Half the rotors of a spraying drone turn clockwise, seen from above, with two folding blades each. Design that blade. Datum: its pivot axis, 24 mm from the rotor's axis; x outward.
- Rotor diameter 533 mm. Each blade lifts 25 N at 5,000 rpm.
- It swings on a 5 mm steel pin between two washers, 16 mm across, with 6 mm between them. A wave washer on the upper one lets it give, and takes up the play.
- A screw post 7 mm thick stands at x -13.5. The motor's bell, 57 mm across at its top, lies 8 mm below the middle of the root. The blade must pass both while folding more than 100° either way.
- It straightens under its own centrifugal pull; allow 1,000 N for about 30 g.
- Grit, pesticide, sun, and the odd twig.
- 80,000 a year, all alike enough to balance in pairs.

Repeatable weight and a twisted shape at this volume point to injection moulding, and glass-filled nylon is stiff enough while staying cheap to replace.

The root is a disc 19 mm across and 6 mm thick with a 5.2 mm hole. The disc clears the post by 0.5 mm at any angle. The whole blade folds 106° backward, until its trailing edge nears the bell, and 117° forward, until its leading edge nears the post. Beside the hole 83 mm² remain, so 1,000 N make 12 MPa; on the pin they press with about 33 MPa.

Seen from above, the chord grows to 51 mm at x 55 (53.6 mm along its slope), where the flow is still slow, and tapers to 14 mm at the tip, x 242.5. The angle falls from 18° to 6° over the same length, which keeps the advance near 160 to 180 mm a turn. Thickness drops from 5.6 to 1.6 mm. From x 55 outward both edges keep a land of 0.9 mm, so the mould fills and the edge survives handling. The blade rises outward by 1.2°.

CAD program (CadQuery, mm):

```python
"""Blade CW."""

from math import radians, tan
import cadquery as cq

PROP_D, PIVOT_X = 533, 24
PIVOT_D = 5
ROOT_R = 9.5
ROOT_T = 6
BLADE_CONING = 1.2
BLADE = [(3, 8.3, 16.6, 0, 0, 5.4, 4.6), (13, 9, 19, 1, 0, 5.6, 3.8), (25, 11, 26, 10, 2, 5.4, 1.9), (39, 14, 40, 17, 5, 4.6, 1), (55, 17, 51, 18, 5.5, 4.1, 0.9),
         (80, 17, 47, 15, 5.5, 3.9, 0.9), (115, 16, 40, 11.5, 5, 3.5, 0.9), (155, 14, 33, 9, 5, 3.0, 0.9), (195, 11, 26, 7, 5, 2.4, 0.9),
         (228, 8, 19, 6, 4.5, 2.0, 0.9), (PROP_D / 2 - PIVOT_X, 5, 14, 6, 4, 1.6, 0.9)]


def slope(angle):
    return tan(radians(angle))


def aerofoil(row, hand):
    """Upper and lower line of a blade's section, from the leading to the trailing edge. Both edges keep a land"""
    x, lead, chord, pitch, camber, thick, land = row
    upper, lower = [], []
    for u, full in ((0, 0), (0.06, 0.55), (0.17, 0.88), (0.35, 1), (0.6, 0.8), (0.82, 0.42), (1, 0)):
        y = lead - u * chord
        z = y * slope(pitch) + camber / 100 * chord * (4 * u * (1 - u) - 0.8) + max(0, x - BLADE[1][0]) * slope(BLADE_CONING)
        half = (land + (thick - land) * full) / 2
        upper.append((hand * y, z + half))
        lower.append((hand * y, z - half))
    return upper, lower


hand = -1

sections = []
for row in BLADE:
    upper, lower = aerofoil(row, hand)
    section = (
        cq.Workplane("YZ", origin=(row[0], 0, 0))
        .moveTo(*upper[0])
        .spline(upper[1:], includeCurrent=True)
        .lineTo(*lower[-1])
        .spline(lower[-2::-1], includeCurrent=True)
        .close()
    )
    sections.append(section.val())

root = (
    cq.Workplane("XY")
    .circle(ROOT_R)
    .extrude(ROOT_T / 2, both=True)
    .rotate((0, 0, 0), (0, 0, 1), 135)
)
pivot = cq.Workplane("XY").circle((PIVOT_D + 0.2) / 2).extrude(ROOT_T, both=True)

wing = cq.Workplane(obj=cq.Solid.makeLoft(sections)).union(root).cut(pivot)

result = wing
```
